In a rover's soil probe, the ground pushes the rod up against a button load cell, and your part is what the cell's back leans on.

Datum: the probe's axis, at the top face of the plastic carriage that holds it all. The cell is 16 in diameter, and its flat back lies 7 below the datum. The recess above it will be cut to your outline, up to 38 long across the rover and 19 wide. The carriage offers pilot holes for 2.9 mm tapping screws, 12.5 to each side of the axis.

A limit switch's plunger lands on your top face, 3.65 ahead of the axis and midway between the screws, each time the probe is raised, and the carriage then stops against a flat bracket. So nothing may rise above the datum.

The push is 30 N, or 95 N if the motor stalls. A tilted or soft backing would spoil the reading. We need 20 a year.

The plate fills the 7 mm between the cell's back and the carriage's top, so it ends flush and gives the switch a flat landing.

It works as a short beam between two screws 25 apart. A stall at 95 N bends it with 95 × 25 / 4 = 594 N·mm; on a section 17 × 7 that is 4.3 MPa. PETG bears this easily, printed solid so that it does not give under the cell. The face that backs the cell is printed on the bed, which makes it the flattest one.

The outline is a slot shape, 36 × 17: wide enough to cover the 16 mm cell, with round ends about the screws. The screw heads are 2.4 high and sink into counterbores 3 deep, so they stay below the top face. Each screw then holds about 48 N in a stall.

The part in build123d (millimetres):

```python
"""Cell plate. The origin lies on the probe's axis at the cell's back, 7 below the brief's datum; x is forward, y across the rover, z up."""

from build123d import *

SIDES = (1, -1)  # left, right
CLEAR = {3: 3.4, 4: 4.5, 5: 5.5, 6: 6.2}
TAPPING = {2.2: (4.2, 1.8, 1.7), 2.9: (5.5, 2.4, 2.3)}  # head, height, pilot hole
CELL_PLATE, CELL_SCREW_Y, CELL_SCREW_SINK = (17, 36, 7), 12.5, 3


def both(*points):
    """Each point on the left, then on the right."""
    return [(x, side * y) for x, y in points for side in SIDES]


def level(z):
    return Plane.XY.offset(z)


def rounds(plane, points, diameter, depth, mode=Mode.ADD):
    """Round bosses that stand on a plane."""
    with BuildSketch(plane) as circles:
        with Locations(*points):
            Circle(diameter / 2)
    extrude(circles.sketch, depth, mode=mode)


def holes(plane, points, diameter, depth):
    """Flat-bottomed holes that go down from a plane."""
    rounds(plane, points, diameter, -depth, Mode.SUBTRACT)


with BuildPart() as plate:
    with BuildSketch():
        SlotOverall(CELL_PLATE[1], CELL_PLATE[0], rotation=90)
    extrude(amount=CELL_PLATE[2])
    holes(level(CELL_PLATE[2]), both((0, CELL_SCREW_Y)), CLEAR[3], CELL_PLATE[2])
    holes(level(CELL_PLATE[2]), both((0, CELL_SCREW_Y)), TAPPING[2.9][0] + 1, CELL_SCREW_SINK)

result = plate.part
```
